A main lever in a person scale; two per scale, so 40,000 a year.
- Datum: the fulcrum's knife edge, pointing up. Distances run along the lever.
- At 27 mm a hanger's edge presses down, with up to 1,770 N. At 189 mm a link's edge presses down. Both edges lie level with the fulcrum's.
- All edges have a 60° included angle; the lever rocks about 3° on them.
- The main spring pulls up at 351 mm, through a plate whose upright flange lies against the lever's side from 297 to 336 mm, and from 7 mm below to 7.5 mm above the line of edges.
- Sideways room: 4.5 mm in the hanger's slot.
- A frame passes 5.5 mm above the line from about 95 to 185 mm out; another lever crosses 15 mm below it at the link.
- The ratio must hold without any tuning. Dry indoor use.

The three distances fix the reading, so one die should make them all. I stamp the lever from 2.5 mm C45 strip and stand it on edge, where it is stiff in the loaded direction.

Two sections count: the load notch, and the neck between it and the fulcrum. The spring end carries 1,770 × 27/351 = 136 N, and 136 × 324 mm = 44 Nm. With 13 mm of steel under the notch that is 625 MPa. The neck is worse: it slants down from the heel to the belly, is only 8 mm across, and has its middle 14.5 mm from the fulcrum. The fulcrum's 1,770 − 136 = 1,634 N bend it with 23.7 Nm; over 27 mm³ that is 880 MPa, and the pull along the neck adds 45, so about 920 MPa in all. The lever is therefore hardened to 48 HRC, where C45 yields at 1,300 MPa or more. The notches are right-angled, 3 mm deep, with 1 mm root radii: a sharp root could crack in hardening, and the 60° edges still rock freely.

The belly stays 13 mm deep past the link, 2 mm clear of the lever that crosses below, then tapers to a 12 mm tip. Two rivet holes there, 25 mm apart, hold the spring plate against turning. The top runs 3 mm above the line of edges, under the frame. Zinc plating is followed by baking, since hard steel can turn brittle in the bath.

The part in CadQuery (millimetres):

```python
"""Long lever."""

from math import sqrt
import cadquery as cq

LEVER_T = 2.5
RIVET_HOLE = 3.2
NOTCH = 3
NOTCH_R = 1
LONG_LOAD = 27
LONG_LINK = 189
LONG_TIP = 336
LEVER_DEPTH, PLATE_FROM, PLATE_RIVETS, RIVET_RISE = 13, 297, (304, 329), 2.5


def figure(*corners):
    """A flat figure from corners (x, y) or (x, y, radius)."""
    points = [c[:2] for c in corners]
    s = cq.Sketch().polygon([*points, points[0]])
    for x, y, radius in (c for c in corners if len(c) == 3):
        s = s.vertices(cq.selectors.NearestToPointSelector((x, y, 0))).fillet(radius).reset()
    return s


def notch(x, y, way, depth=NOTCH):
    """A right-angled notch with its round root at (x, y); it opens upward (1, drawn leftward) or downward (-1)."""
    point = NOTCH_R * (sqrt(2) - 1)
    half = depth + point
    return [(x + way * half, y + way * depth), (x, y - way * point, NOTCH_R), (x - way * half, y + way * depth)]


def lever_heel(load):
    """The end that all levers share, from the load notch round the fulcrum notch to the belly."""
    return [*notch(load, 0, 1), (17, NOTCH, 2), (10, 10, 3), (-9, 10, 3), (-9, -NOTCH, 2), *notch(0, 0, -1), (12, -NOTCH, 2), (21, -LEVER_DEPTH, 4)]


low, high = RIVET_RISE - 6, RIVET_RISE + 6
profile = (
    figure(*lever_heel(LONG_LOAD), (LONG_LINK + 25, -LEVER_DEPTH, 20), (PLATE_FROM, low, 20), (LONG_TIP, low, 3), (LONG_TIP, high, 3),
           (PLATE_FROM, high, 20), (LONG_LINK + 45, NOTCH, 20), *notch(LONG_LINK, 0, 1))
    .push([(x, RIVET_RISE) for x in PLATE_RIVETS])
    .circle(RIVET_HOLE / 2, mode="s")
    .reset()
)

result = cq.Workplane("XY").workplane(offset=-LEVER_T / 2).placeSketch(profile).extrude(LEVER_T)
```
